- The soft face of a talking android bust. Levers behind it make the expressions, and it comes off by hand for cleaning.
- Datum: x from the middle, z up from the bust's base, y back from the neck's axis.
- Skull: lies 2.8 mm under the head's plain outer form; the sculpted features stand out from that form.
- Levers: firm sockets, 7 mm across, are bonded inside at (x, z) 0, 332; ±15, 332; ±14, 353; ±40, 360; 0, 316; ±12, 317; ±32.5, 326; ±19, 422; ±46, 423. They move up to 7 mm from rest, and each lets go at 15 N. The three at z = 316 and 317 ride on the jaw, which carries them about 22 mm more as it opens.
- Magnets: thirteen, 5 mm across, hold it to skull and chin. Twelve are 1 mm thick; the chin's is 3 mm thick, and drops into a slot in the jaw.
- Eyes: radius 16 mm at (±34.5, 395), with moving lids.
- The jaw opens 20° toward a neck sleeve, about an axis at y = -40, z = 352.
- A rear skull shell begins at y = 8.5.
- 60 a year.

It has to follow levers that pull with a few newtons, so it is very soft silicone, Shore 00-30, and 2.5 mm thick wherever no feature stands out or sinks in. Over the eyes it is 1.2 mm thick, and in the crease of each upper lid, which works at every blink, only about 0.6 mm. There it sees four times the stress of the 2.5 mm skin above, and will tear first. A crease 0.3 mm deep instead of 0.9 mm would leave about 1 mm, and should be drawn so before the mould is cut. It is cast in a closed mould between a face cavity, two side blocks and a core, off which it is peeled.

Sixteen flats, 8 mm across, give the sockets a plain bonding face. At 15 N on 38 mm² the bond sees 0.4 MPa. Shallow round pockets take the magnets, so the skin lies flat on the skull.

The mouth is a slit 1 mm high. Its ends are 2 mm round holes, because a sharp end would tear on with every word. At the eyes the lids turn inward as hems, behind which the lid drive is bonded.

The skin stops at y = 8, and 0.5 mm behind it the rear shell takes over. Under the chin it is cut back to the path of the open jaw, so that it clears the neck sleeve while the head faces forward.

The model, in CadQuery:

```python
"""Face skin."""

import math
import cadquery as cq

SLEEVE_HALF = 50.5
SLEEVE_FRONT = -44
SLEEVE_BACK = 46
SLEEVE_N = 2.5
HEAD = (  # z, half width, front, widest line, back, fullness of the face
    (282, 5, -82, -77, -71, 2), (283, 12, -87.5, -76, -62, 2), (286, 21, -92.5, -73, -48, 2.1), (292, 30.5, -95, -66, -35, 2), (300, 39.5, -95.5, -59, -22, 2),
    (310, 48.5, -96.5, -52, -11, 2.05), (324, 58, -99, -45, 3, 2.2), (343, 65, -102, -37, 30, 2.45), (358, 70, -103, -31, 58, 2.75), (378, 74, -102, -25, 80, 2.95),
    (397, 75.5, -100.5, -19, 91, 2.95), (421, 77, -105, -13, 97, 2.9), (445, 78, -102, -8, 99, 2.55), (470, 75, -90, -4, 95, 2.35), (492, 66, -71, 0, 84, 2.15),
    (510, 52, -50, 3, 68, 2.05), (524, 35, -28, 5, 48, 2), (532, 19, -12, 7, 29, 2), (535, 5, 2, 7, 13, 2))
SKIN_WALL = 2.5
MASK_BACK = 8
NECK_OPENING = 110
EYE_X = 34.5
EYE_Y = -86
EYE_Z = 395
LID_IN = 16.5
ORBIT_R = 17.5
HEM_EDGES = (21, -23)
HEM_X, HEM_W = 1.5, 19  # the hems' middle from the pupil, and their width: the corners of the eye stay still
EYE_OPENING = (((20, 391.5), (25, 397.5), (34, 400.5), (43, 400), (50, 396.5)), ((50, 396.5), (45, 391), (36, 389), (27, 390), (20, 391.5)))  # x, z: upper and lower edge
NOSE = (  # z, rise of the ridge, half width
    (339, 0, 8), (342, 1.5, 8), (345, 8.5, 8.5), (349, 15.5, 10.5), (355, 18.5, 12), (362, 16.5, 12), (372, 12, 11.5), (385, 7.6, 10.5), (397, 4.4, 10), (410, 2, 12), (424, 0, 14))
MOUTH_Z, MOUTH_HALF, MOUTH_GAP, TEAR_STOP = 324, 27, 1, 2
LIPS = (  # x, height of the upper lip, of the lower lip, fullness, lift of the line between them
    (0, 6.4, 12.5, 1, -0.5), (5, 7.6, 12.2, 0.98, 0), (12, 6.2, 10.5, 0.82, 0.2), (20, 3.2, 6, 0.48, 0.2), (27, 0.9, 1.5, 0.08, 1), (31, 0.5, 0.8, 0, 1.2))
SWELLS = (  # x, z, half width, half height, rise
    (0, 329, 24, 15, 2.2),  # round the mouth
    (0, 295, 17, 10, 2.2),  # chin
    (0, 307, 17, 5, -0.9),  # under the lower lip
    (41, 364, 20, 18, 3),  # cheek
    (29, 325, 4.5, 4.5, -1.3),  # corner of the mouth
    (0, 336, 2.4, 5, -0.9),  # philtrum
    (5, 335.5, 2.2, 5.5, 0.5),  # its ridges
    (17, 396, 8, 11, -1.1),  # inner corner of the eye
    (48, 394, 14, 15, 3.2),  # outer corner of the eye
    (35, 385, 12, 3.2, 0.6),  # under the eye
    (32, 419, 22, 8, 1.3))  # brow
NOSE_WING, NOSTRIL = (11, 352, 8, 8.5, 8), (8, 346.8, 3.8, 2, -5)
LID_CREASE = ((18, 395, 0), (25, 401.5, 0.6), (35, 405, 0.9), (46, 404, 0.8), (56, 400, 0))  # x, z, depth
HEAD_CENTRE = cq.Vector(0, -5, 420)
JAW_Y = -40
JAW_Z = 352
JAW_OPEN = 20
UPPER_LEVERS = {"middle upper lip": (0, 0, 332), "upper lip": (15, 15, 332), "nose wing": (7.5, 14, 353), "cheek": (38, 40, 360)}  # x of the hub; x, z of the stud in the skin
LOWER_LEVERS = {"middle lower lip": (0, 0, 316), "lower lip": (12, 12, 317)}
CORNER_STUD = (32.5, 326)
INNER_BROW_STUD = (19, 422)
OUTER_BROW_STUD = (46, 423)
CHIN_MAGNET = (0, -93, 293.5)
SKIN_MAGNETS, EDGE_MAGNET = ((28, -88, 455), (60, -50, 460), (72, -40, 392), (62, -5, 490), (60, -62, 346)), (66, -6, 357)


def bisect(places, at):
    """How many of the rising places are not beyond this one."""
    return sum(place <= at for place in places)


def slopes(rows):
    rates = [[(v - u) / (b[0] - a[0]) for u, v in zip(a, b)] for a, b in zip(rows, rows[1:])]
    return [r[0] for r in rows], [rates[0], *([2 * p * q / (p + q) if p * q > 0 else 0 for p, q in zip(a, b)] for a, b in zip(rates, rates[1:])), rates[-1]]


def row(rows, at):
    """The sizes at any place between the rows, on curves that never overshoot them."""
    places, rate = slopes(rows)
    at = min(max(at, places[0]), places[-1])
    k = min(bisect(places, at), len(rows) - 1) - 1
    h = places[k + 1] - places[k]
    t = (at - places[k]) / h
    wa, wp, wb, wq = (1 + 2 * t) * (1 - t) ** 2, t * (1 - t) ** 2 * h, t * t * (3 - 2 * t), t * t * (t - 1) * h
    return [wa * a + wp * p + wb * b + wq * q for a, b, p, q in zip(rows[k], rows[k + 1], rate[k], rate[k + 1])][1:]


def steps(*marks):
    """Values from the first mark on: (end, count) for each further stretch."""
    out = [marks[0]]
    for end, count in marks[1:]:
        start = out[-1]
        out += [start + (end - start) * k / count for k in range(1, count + 1)]
    return out


def blend(a, b, radius):
    """The lesser of two distances, rounded where they meet."""
    h = max(radius - abs(a - b), 0) / radius
    return min(a, b) - h ** 3 * radius / 6


def ease(t):
    t = min(max(t, 0), 1)
    return t * t * (3 - 2 * t)


def reach(form, start, way, far):
    """Where a ray from inside leaves a form."""
    (x, y, z), (i, j, k), near = start.toTuple(), way.toTuple(), 0
    for _ in range(18):
        t = (near + far) / 2
        near, far = (t, far) if form(x + i * t, y + j * t, z + k * t) < 0 else (near, t)
    return cq.Vector(x + i * near, y + j * near, z + k * near)


def normal(form, p):
    x, y, z = cq.Vector(p).toTuple()
    return cq.Vector(form(x + 0.5, y, z) - form(x - 0.5, y, z), form(x, y + 0.5, z) - form(x, y - 0.5, z), form(x, y, z + 0.5) - form(x, y, z - 0.5)).normalized()


def curve(points, ways=None):
    return cq.Edge.makeSpline(points, tangents=ways, parameters=list(range(len(points))), scale=False)


def ring(half):
    """A closed section from its left half, which runs from the front round to the back."""
    ways = [cq.Vector(half[1].x, 0, 0), cq.Vector(-half[-2].x, 0, 0)]
    return cq.Wire.assembleEdges([curve(half, ways), curve([cq.Vector(-p.x, p.y, p.z) for p in half], [-w for w in ways])])


def sleeve_point(way, inset=0):
    depth = (SLEEVE_BACK if way.y > 0 else -SLEEVE_FRONT) - inset
    return way * (abs(way.x / (SLEEVE_HALF - inset)) ** SLEEVE_N + abs(way.y / depth) ** SLEEVE_N) ** (-1 / SLEEVE_N)


def head(x, y, z):
    """Roughly the distance from the head's plain form."""
    half, front, mid, back, n = row(HEAD, z)
    n, depth = (n, mid - front) if y < mid else (2.1, back - mid)
    return max((((abs(x) / half) ** n + abs((y - mid) / depth) ** n) ** (1 / n) - 1) * half, z - HEAD[-1][0], HEAD[0][0] - z)


def plain_y(x, z):
    half, front, mid, _, n = row(HEAD, z)
    return mid - (mid - front) * max(1 - abs(x / half) ** n, 0) ** (1 / n)


def swell(x, z, at_x, at_z, wide, high, rise):
    return rise * sum(math.exp(-((x - side) / wide) ** 2 - ((z - at_z) / high) ** 2) for side in {at_x, -at_x})


def face_y(x, z):
    """The face's surface: the plain form with nose, lips, cheeks and lids raised from it."""
    x = abs(x)
    ridge, wide = row(NOSE, z)
    nose = ridge * (0.85 * math.exp(-(x / wide) ** 2.5) + 0.15 * math.exp(-(x / wide / 1.9) ** 2))
    wing = NOSE_WING[4] * math.exp(-(((x - NOSE_WING[0]) / NOSE_WING[2]) ** 2 + ((z - NOSE_WING[1]) / NOSE_WING[3]) ** 2) ** 2.2)
    rise = (nose ** 3 + wing ** 3) ** (1 / 3) + swell(x, z, *NOSTRIL) + sum(swell(x, z, *s) for s in SWELLS)
    upper, lower, full, lift = row(LIPS, x)
    up = z - MOUTH_Z - lift
    if up > 0:
        rise += full * (2 + 3 * math.sin(min(up / upper, 1) * 2) if up < upper else 4.7 * math.exp(-(up - upper) / 3.6))
    else:
        rise += full * (2 + 3.6 * math.sin(-up / lower * 3.1) ** 0.85 if -up < lower else 2.2 * math.exp((up + lower) / 2.4))
    y = plain_y(x, z) - rise * ease((row(HEAD, z)[0] - x) / 8)
    off = math.hypot((x - EYE_X) / 1.04, z - EYE_Z)  # the lids bulge over the eye, with a crease above it
    lid = EYE_Y - (math.sqrt((ORBIT_R + 1.2) ** 2 - off ** 2) if off < 14 else 12.4 - (off - 14) * 1.13 - 0.03 * (off - 14) ** 2 - max(off - 24, 0) ** 2)
    crease = z - row(LID_CREASE, x)[0]
    return blend(y, lid, 5) + row(LID_CREASE, x)[1] * math.exp(-(crease / 1.3) ** 2)


def head_section(z, shares, backs):
    """Points of a plain section: the left half of the face, and of the back of the head."""
    half, front, mid, back, n = row(HEAD, z)
    fine = [cq.Vector(half * math.sin(t) ** (2 / n), mid - (mid - front) * abs(math.cos(t)) ** (2 / n), z) for t in steps(0, (0.1, 12), (math.pi / 2, 90))]
    run = [0]
    for a, b in zip(fine, fine[1:]):
        run.append(run[-1] + (b - a).Length)
    spots = [(min(bisect(run, s := run[-1] * f), len(run) - 1) - 1, s) for f in shares]
    face = [fine[i] + (fine[i + 1] - fine[i]) * ((s - run[i]) / (run[i + 1] - run[i])) for i, s in spots]
    face = [cq.Vector(p.x, plain_y(p.x, z), z) if p.x < 0.9 * half else p for p in face]
    return face, [cq.Vector(half * abs(math.cos(t)) ** (2 / 2.1), mid + (back - mid) * math.sin(t) ** (2 / 2.1), z) for t in steps(0, (math.pi / 2, backs))]


def head_ring(face, back):
    across = lambda half: [cq.Vector(-p.x, p.y, p.z) for p in half[:0:-1]] + half
    return cq.Wire.assembleEdges([curve(across(face)), curve(across(back[::-1]))])


def head_form(inset):
    """The head's plain form, so far under the skin's surface."""
    sections = []
    for z in steps(283, (292, 4), (340, 7), (494, 15), (524, 5), (534, 4)):
        face, back = ([p - normal(head, p) * inset for p in part] for part in head_section(z, steps(0, (1, 12)), 8))
        back[0] = face[-1]
        if not sections or z == 534:
            level = face[-1].z
            face, back = ([cq.Vector(p.x, p.y, level) for p in part] for part in (face, back))
        sections.append(head_ring(face, back))
    return cq.Workplane(obj=cq.Solid.makeLoft(sections))


def face_form():
    """The head with its features, as the skin's mould has it."""
    sections = []
    for z in steps(282, (283, 2), (286, 3), (306, 8), (356, 42), (380, 9), (412, 26), (430, 5), (494, 9), (524, 5), (532, 3), (535, 3)):
        face, back = head_section(z, steps(0, (0.24, 19), (0.55, 17), (0.7, 5), (1, 6)), 8)
        sections.append(head_ring([cq.Vector(p.x, p.y + face_y(p.x, z) - plain_y(p.x, z), z) for p in face], back))
    return cq.Workplane(obj=cq.Solid.makeLoft(sections))


def mirrored(points):
    return [(side * p[0], *p[1:]) for p in points for side in (1, -1)]


def on_circle(d, count=4, start=45):
    return [(d / 2 * math.cos(a), d / 2 * math.sin(a)) for a in (math.radians(start + 360 * k / count) for k in range(count))]


def around(angle):
    """The way out from the neck's axis, so many degrees from the front toward the left."""
    return cq.Vector(math.sin(math.radians(angle)), -math.cos(math.radians(angle)), 0)


def neck_opening(top):
    """Round, so that the head turns clear of the sleeve."""
    return cq.Workplane("XY", origin=(0, 0, 270)).circle(NECK_OPENING / 2).extrude(top - 270)


def throat(clear_to):
    """The room that the sleeve takes out of the chin as the jaw opens, up to a height."""
    outline = ring([sleeve_point(around(a), -1) + cq.Vector(0, 0, 255) for a in steps(0, (180, 16))])
    room = cq.Workplane(obj=cq.Solid.extrudeLinear(outline, [], cq.Vector(0, 0, clear_to - 255)))
    return room.rotate((0, JAW_Y, JAW_Z), (1, JAW_Y, JAW_Z), -JAW_OPEN)


def seat_y(x, z):
    """The face of the skin's socket for a lever's stud."""
    def inside(x, z):
        y = plain_y(x, z)
        return y - SKIN_WALL / normal(head, (x, y, z)).y
    return round(2 * (max(inside(x + dx, z + dz) for dx, dz in on_circle(SOCKET_BOSS, 16)) + SOCKET_L + 0.4)) / 2


SOCKET_L = 3.5
SOCKET_BOSS = 8
STUDS = [*(lever[1:] for lever in (*UPPER_LEVERS.values(), *LOWER_LEVERS.values())), CORNER_STUD, INNER_BROW_STUD, OUTER_BROW_STUD]
STUDS = sorted(set(mirrored(STUDS)))


def socket_boss(x, z):
    y = seat_y(x, z) - SOCKET_L
    return cq.Workplane("XZ", origin=(x, y, z)).circle(SOCKET_BOSS / 2).extrude(y + 125)


def magnet_plane(near):
    """The gap between skin and skull, where their magnets meet: z points outward."""
    p = reach(head, HEAD_CENTRE, (cq.Vector(near) - HEAD_CENTRE).normalized(), 170)
    return cq.Plane(p - normal(head, p) * (SKIN_WALL + 0.15), normal=normal(head, p))


def magnet_pocket(near):
    return cq.Workplane(magnet_plane(near)).workplane(offset=-1).ellipse(2.5, 2.5).extrude(2)


def skin_openings():
    """Eyes and mouth. The mouth's slit ends round, so that it doesn't tear on."""
    line = [(x, MOUTH_Z + row(LIPS, abs(x))[3]) for x in steps(-MOUTH_HALF, (MOUTH_HALF, 12))]
    upper, lower = ([(x, z + side * MOUTH_GAP / 2) for x, z in line] for side in (1, -1))
    mouth = cq.Workplane("XZ", origin=(0, -80, 0))
    slit = mouth.spline(upper).lineTo(*lower[-1]).spline(lower[::-1]).close().extrude(45)
    ends = cq.Workplane("XZ", origin=(0, -80, 0)).pushPoints([line[0], line[-1]]).circle(TEAR_STOP / 2).extrude(45)
    upper_lid, lower_lid = EYE_OPENING
    eye = cq.Workplane("XZ", origin=(0, EYE_Y, 0)).spline(upper_lid).spline(lower_lid).close().extrude(125 + EYE_Y)
    return eye.mirror("YZ", union=True).union(slit.union(ends))


def orbit():
    """The room for an eye and its lid shells. Between their edges it is narrower: there the skin's lids turn in as hems, behind which the lid strips are bonded."""
    edges = [(0, 0), *((-30 * math.cos(a), 30 * math.sin(a)) for a in map(math.radians, (HEM_EDGES[0] - 0.2, HEM_EDGES[1] + 0.2)))]
    hems = (
        cq.Workplane("YZ", origin=(HEM_X - HEM_W / 2, 0, 0))
        .polyline(edges)
        .close()
        .extrude(HEM_W)
        .cut(cq.Workplane("YZ").sphere(LID_IN))
    )
    ball = cq.Workplane(cq.Plane((0, 0, 0), (0, 1, 0), (0, 0, 1))).sphere(ORBIT_R)
    return ball.cut(hems).translate((EYE_X, EYE_Y, EYE_Z))


def skin_room():
    """What the skin leaves free inside: the plain form with orbits and magnet pockets, less the flat bosses for the sockets."""
    bosses = [socket_boss(x, z).val() for x, z in STUDS]
    pockets = [magnet_pocket(p).val() for p in (*mirrored([*SKIN_MAGNETS, EDGE_MAGNET]), CHIN_MAGNET)]
    return (
        head_form(SKIN_WALL)
        .cut(cq.Workplane().newObject(bosses))
        .union(orbit().mirror("YZ", union=True))
        .union(cq.Workplane().newObject(pockets))
    )


def behind_mask():
    return (
        cq.Workplane("XY", origin=(0, MASK_BACK, 260))
        .box(220, 130 - MASK_BACK, 300, centered=(True, False, False))
        .union(neck_opening(362))
        .union(throat(325))
    )


def make_face_skin():
    """Shore 00-30 silicone, cast in the closed mould. Under the chin it ends where the open jaw clears the sleeve"""
    return face_form().cut(behind_mask()).cut(skin_room()).cut(skin_openings())


result = make_face_skin()
```
